Design the long inner shaft that carries drive from a robot's elbow to its wrist, inside a rotating tube with a 28 mm bore. Measure from the wrist centre, rearward positive.

- Mitre gear, hub from −41.5 to −26 mm, with a 0.5 mm shim at each end of the hub; input gear from 1,310 to 1,328 mm. Both have 6 × 16 × 20 straight-sided spline bores and slide on from their own ends.
- Ball bearing, 20 × 42 × 12, from −54 to −42 mm. Its inner ring must be clamped from the front.
- Three needle bearings without inner rings, for a 20 mm shaft, 13 mm wide, starting at 36, 663.5 and 1,293.5 mm.
- Nothing may pass 1,335 mm.
- Peak torque 40 N m, reversing; 1,500 rpm.
- Greased; 300 a year.

Three needle bearings run straight on this shaft, so its surface has to be hard and ground. Bought hardened shafting, 20 mm, has that already: it is sawn to 1,384.5 mm and only its ends are worked.

Splines are milled at both ends and run out to the tips, so each gear slides on from its side. The core left under them is about 15.4 mm, and 40 N m twists it to some 56 MPa. Circlip grooves locate the gears: one behind the mitre gear and one on each side of the input gear.

The front end stops 0.5 mm short of the bearing's face. A washer and an M6 screw in the soft core then clamp the inner ring and not the shaft. The rear end, at 1,331 mm, keeps 4 mm from the limit.

Between needle bearings the longest span is 630 mm. A 20 mm steel shaft whirls there at about 6,100 rpm, four times its running speed.

The model, in CadQuery:

```python
"""Twist shaft."""

import math
import cadquery as cq

FOREARM_LENGTH = 1120
LEAD = 0.5
SHIM = 0.5  # DIN 988, picked from 0.1 to 1 to put each mitre gear's apex on its mate's axis
PITCH = {3: 0.5, 4: 0.7, 6: 1, 8: 1.25, 10: 1.5, 12: 1.75, 16: 2, 20: 2.5}
TAP_DRILL = {3: 2.5, 4: 3.3, 6: 5, 8: 6.8, 10: 8.5, 12: 10.2, 16: 14, 20: 17.5}
SPLINE_TEETH = 6
SPLINE_MINOR = 16
SPLINE_MAJOR = 20
SPLINE_TOOTH = 4
SPLINE_PLAY = 0.03
SPLINE_CUTTER = 4
B6004_WIDTH = 12
CLIP_SEAT = 20
CLIP_GROOVE = 19
CLIP_SLOT = 1.3
INPUT_GEAR_WIDTH = 18
MITRE_FRONT = 26
MITRE_BACK = 42
MITRE_BORE = 20
TWIST_GEAR_AT = 190


def tapped(m, mouth):
    """Blind threads, two diameters deep, drilled three pitches further."""
    start = cq.Workplane("XY", origin=(0, 0, mouth))
    thread = start.circle(m / 2).extrude(2 * m)
    drilled = start.circle(TAP_DRILL[m] / 2).extrude(2 * m + 3 * PITCH[m])
    return thread.union(drilled)


def clip_groove(level, way):
    return (
        cq.Workplane("XY", origin=(0, 0, level))
        .circle(CLIP_SEAT / 2 + 1)
        .circle(CLIP_GROOVE / 2)
        .extrude(way * CLIP_SLOT)
    )


def spline_gap(a, b):
    """A shaft's gap on +x, which has its full width from a to b."""
    angle = math.pi / SPLINE_TEETH - math.asin((SPLINE_TOOTH - SPLINE_PLAY) / SPLINE_MINOR)
    floor, half = SPLINE_MINOR / 2 * math.cos(angle), SPLINE_MINOR / 2 * math.sin(angle)
    r = SPLINE_CUTTER / 2
    depth = SPLINE_MAJOR / 2 + 1.5 - floor
    flare = depth * math.tan(math.pi / SPLINE_TEETH)

    def outline(grow):
        return cq.Sketch().rect(2 * (half + grow), b - a + 2 * (r + grow)).vertices().fillet(r + grow)

    return (
        cq.Workplane("YZ", origin=(floor, 0, (a + b) / 2))
        .placeSketch(outline(0), outline(flare).moved(cq.Location((0, 0, depth))))
        .loft(ruled=True)
    )


TWIST_GEAR_FACES = (FOREARM_LENGTH + TWIST_GEAR_AT, FOREARM_LENGTH + TWIST_GEAR_AT + INPUT_GEAR_WIDTH)
TWIST_SHAFT_END = TWIST_GEAR_FACES[1] + 3
TWIST_SHAFT_START = -MITRE_BACK - B6004_WIDTH
MITRE_CLIP_AT = MITRE_FRONT - SHIM
TWIST_SPLINES = ((TWIST_SHAFT_START, -MITRE_FRONT), (TWIST_GEAR_FACES[0], TWIST_SHAFT_END))

nose = TWIST_SHAFT_START + 0.5  # short of the bearing's face, so that the nose screw clamps
shaft = (
    cq.Workplane("XY", origin=(0, 0, nose))
    .circle(MITRE_BORE / 2)
    .extrude(TWIST_SHAFT_END - nose)
    .faces("<Z or >Z")
    .edges()
    .chamfer(LEAD)
    .cut(tapped(6, TWIST_SHAFT_START))
    .cut(clip_groove(-MITRE_CLIP_AT, 1))
)
for level, way in zip(TWIST_GEAR_FACES, (-1, 1)):
    shaft = shaft.cut(clip_groove(level, way))
for ends in TWIST_SPLINES:
    gap = spline_gap(*ends)
    for k in range(SPLINE_TEETH):
        shaft = shaft.cut(gap.rotate((0, 0, 0), (0, 0, 1), k * 360 / SPLINE_TEETH))

result = shaft
```
